- Outer shell of an examination lamp's head. People take hold of it to aim the light.
- Datum: its top face, z = 0, on the head's axis.
- Above: a steel housing 78 mm across, with four M3 fixings at 30 mm radius.
- Through the top: a lampholder 38 mm across, ending at z = −4. Warm air must rise round it.
- Inside: a reflector whose rim is 223 mm across and ends at z = −112. At least 4 mm of air must stay between them.
- Largest width allowed: 280 mm.
- Load: 30 N on the edge. A 100 W bulb heats the inside.
- Light head wanted, since friction holds it up. No sharp edge.
- 3,000 a year.

A light, round, open shell is spun from aluminium 3003-H14, 1 mm thick. Spinning needs only a mandrel, which suits this quantity better than deep-drawing tools for a bell of this size.

The top is a flat of 40 mm radius for the housing to stand on, with four 3.4 mm holes at 30 mm radius. A 46 mm centre hole leaves a 4 mm ring round the lampholder, about 530 mm², for the air.

From the flat, one arc of 290 mm radius runs out to a mouth 246 mm wide inside. It widens all the way, so the shell comes off the mandrel. It passes the reflector's rim with 4.4 mm to spare, and the mouth lies about 20 mm below that rim.

The edge is rolled outwards to a bead of 1.75 mm radius, which stiffens the thin mouth. It is rolled through 290°, which turns the sheet's cut edge in against the shell, with a gap of only about 0.15 mm. Rolled through only 160°, it would leave that edge facing up on the outside, 1.5 mm clear of the shell, where fingers slide down on to it. Over the bead the shade is 253 mm across. It is powder coated, black outside and white inside.

The model, in CadQuery:

```python
"""Shade. Its top face, the brief's z = 0, lies at z = 132 here."""

import math

import cadquery as cq

SHEET = 1
MOUTH_R, BELL_ARC, BEAD_R = 124, 290, 1.75
DECK_Z, DECK_R = 132, 40  # the shade's flat top, on which the housing stands
DECK_HOLE = 46
DECK_FILLET = 2
CURL = 290  # turns the sheet's cut edge in against the shell
POSTS = 4
POST_R = 30
M3_HOLE = 3.4


def on_circle(center, radius, angle):
    """The point of a circle at an angle in degrees."""
    a = math.radians(angle)
    return center[0] + radius * math.cos(a), center[1] + radius * math.sin(a)


def direction(start, end):
    """The angle in degrees of the line from start to end."""
    return math.degrees(math.atan2(end[1] - start[1], end[0] - start[0]))


def shade_profile():
    """The section of a spun bell: flat top, rounded corner, one long arc and a rolled rim."""
    deck = DECK_Z - SHEET
    corner, rim = (DECK_R, deck), (MOUTH_R - SHEET, BEAD_R)

    # centres of the long arc, the rounded corner and the rolled rim
    half_chord = math.dist(corner, rim) / 2
    middle = ((corner[0] + rim[0]) / 2, (corner[1] + rim[1]) / 2)
    bell = on_circle(middle, math.sqrt(BELL_ARC**2 - half_chord**2), direction(corner, rim) - 90)
    round_z = deck - DECK_FILLET
    round_x = bell[0] + math.sqrt((BELL_ARC - DECK_FILLET) ** 2 - (round_z - bell[1]) ** 2)
    shoulder = (round_x, round_z)
    top, low = direction(bell, shoulder), direction(bell, rim)
    bead = on_circle(bell, BELL_ARC + BEAD_R, low)

    curl_start = low + 180
    curl_mid, curl_end = curl_start + CURL / 2, curl_start + CURL
    round_mid, bell_mid = (90 + top) / 2, (top + low) / 2
    bell_out, round_out, bead_in = BELL_ARC + SHEET, DECK_FILLET + SHEET, BEAD_R - SHEET

    return (
        cq.Workplane("XZ")
        # inside of the sheet, from the axis outward
        .moveTo(DECK_HOLE / 2, deck)
        .lineTo(round_x, deck)
        .threePointArc(on_circle(shoulder, DECK_FILLET, round_mid), on_circle(shoulder, DECK_FILLET, top))
        .threePointArc(on_circle(bell, BELL_ARC, bell_mid), rim)
        .threePointArc(on_circle(bead, BEAD_R, curl_mid), on_circle(bead, BEAD_R, curl_end))
        # and back along its outside
        .lineTo(*on_circle(bead, bead_in, curl_end))
        .threePointArc(on_circle(bead, bead_in, curl_mid), on_circle(bead, bead_in, curl_start))
        .threePointArc(on_circle(bell, bell_out, bell_mid), on_circle(bell, bell_out, top))
        .threePointArc(on_circle(shoulder, round_out, round_mid), (round_x, DECK_Z))
        .lineTo(DECK_HOLE / 2, DECK_Z)
        .close()
    )


shade = shade_profile().revolve(360, (0, 0, 0), (0, 1, 0))

posts = (
    cq.Workplane("XY", origin=(0, 0, DECK_Z))
    .polarArray(POST_R, 0, 360, POSTS)
    .circle(M3_HOLE / 2)
    .extrude(-2 * SHEET)
)

result = shade.cut(posts)
```
